- Carries the valves and wiring inside an air cabinet, so that they can be fitted on the bench and put in together.
- The cabinet is 407 x 307 mm inside and open at the front. Datum: the middle of its back wall; x to the right, y up.
- Four M4 posts stand at x = ±178, y = ±118. They are 10 mm long with the 1.5 mm wall they are pressed into, and hold the plate 8.5 mm off its inner face.
- All devices take M4 screws from the front, at places set by the hose entries. Air valve: (88, 62.25) and (88, 107.75). Grip valve: (-72.75, -47) and (-27.25, -47). Filter: (-144.5, -6) and (-174.5, -94). Terminal strip: (67, -65) and (163, -65).
- The devices weigh about 0.5 kg in all.
- Once the plate is in, nobody can hold a nut behind it.

Nuts behind the plate cannot be held, so every device screws into a self-clinching M4 nut pressed into the plate. That asks for a flat sheet with accurate 5.4 mm holes, which a laser cuts in one pass. There are eight of them, and four 4.5 mm holes for the posts.

I use 3 mm 5052 aluminium. It is soft enough for the nuts to bite, and it needs no coating inside a closed case. Half a kilogram on four posts hardly loads it; the thickness is there to keep it flat when screws are tightened.

At 384 x 260 mm the plate covers the posts, with 14 mm from their centres to its sides and 12 mm to its top and bottom. It still passes the opening with about 11 mm left at each side and 23 mm above and below, where hoses and leads can run. The corners are rounded to 5 mm.

The part in build123d (millimetres):

```python
"""Backplate.

The origin is the middle of the plate's back face, 8.5 mm in front of the cabinet's back wall; x to the right, y up, z to the front.
The constants give places on the whole lifter, whose y runs to the right here and z up; the cabinet's middle is at y 405, z 1405.
"""

from collections import namedtuple
from build123d import *

RIGHT = (1, 0, 0)
LEFT = (-1, 0, 0)
BACK = (0, 1, 0)
UP = (0, 0, 1)
DOWN = (0, 0, -1)
SIDES = (-1, 1)
Section = namedtuple("Section", "w h wall")  # box tube, corner radius two walls
CLINCH = {4: (5.4, 7.9, 2), 5: (6.4, 8.7, 2), 6: (8.7, 11, 4)}  # shank, body and height of self-clinching nuts
STANDOFF_H = 10
RACK = Section(20, 20, 1.5)
RACK_Z = 1240
CABINET_W = 150
CABINET_H = 310
CABINET_Y, CABINET_Z = 405, RACK_Z + RACK.h / 2 + CABINET_H / 2
PLATE_L, PLATE_H, PLATE_T = 384, 260, 3  # backplate and all that it carries
PLATE_X = STANDOFF_H - CABINET_W / 2
PLATE_FACE = PLATE_X + PLATE_T
PLATE_SCREWS = [(CABINET_Y + s * 178, CABINET_Z + t * 118) for s in SIDES for t in SIDES]
AIR_VALVE, GRIP_VALVE, FILTER, STRIP = (480, 1490), (355, 1345), (245.5, 1355), (520, 1340)
VALVE_HOLES = [(s * 22.75, 13) for s in SIDES]
FILTER_HOLES = [(s * 15, s * 44) for s in SIDES]
STRIP_HOLES = [(s * 48, 0) for s in SIDES]


def at(origin, z=UP, x=None):
    return Plane(origin, x_dir=x, z_dir=z).location


def through(d, points):
    """Holes along z through the part in hand."""
    with Locations(*[(x, y, 0) for x, y in points]):
        Cylinder(d / 2, 400, mode=Mode.SUBTRACT)


def plate(corners, thickness, radius, holes=()):
    """A flat piece on z = 0; holes are (diameter, centres)."""
    with BuildPart() as part:
        with BuildSketch() as outline:
            Polygon(*corners, align=None)
            fillet(outline.vertices(), radius)
        extrude(amount=thickness, dir=UP)
        for d, centres in holes:
            through(d, centres)
    return part.part


def oblong(w, h):
    return [(-w / 2, -h / 2), (w / 2, -h / 2), (w / 2, h / 2), (-w / 2, h / 2)]


def on_wall(x, y, z, way=BACK):
    return at((x, y, z), RIGHT, way)


def inside(home, places):
    """The places as the piece at home sees them."""
    return [home.inverse() * p for p in places]


PLATE_POST_AT = [at((-CABINET_W / 2, y, z), LEFT) for y, z in PLATE_SCREWS]
PLATE_AT = on_wall(PLATE_X, CABINET_Y, CABINET_Z)
AIR_VALVE_AT, GRIP_VALVE_AT = on_wall(PLATE_FACE, *AIR_VALVE, DOWN), on_wall(PLATE_FACE, *GRIP_VALVE)
FILTER_AT, STRIP_AT = on_wall(PLATE_FACE, *FILTER), on_wall(PLATE_FACE, *STRIP)
VALVE_SCREW_AT = [home * Pos(p) for home in (AIR_VALVE_AT, GRIP_VALVE_AT) for p in VALVE_HOLES]
FOOT_SCREW_AT = [*(FILTER_AT * Pos(p) for p in FILTER_HOLES), *(STRIP_AT * Pos(p) for p in STRIP_HOLES)]

spots = lambda places: [(p.position.X, p.position.Y) for p in inside(PLATE_AT, places)]

result = plate(oblong(PLATE_L, PLATE_H), PLATE_T, 5, [(4.5, spots(PLATE_POST_AT)), (CLINCH[4][0], spots(VALVE_SCREW_AT + FOOT_SCREW_AT))])
```
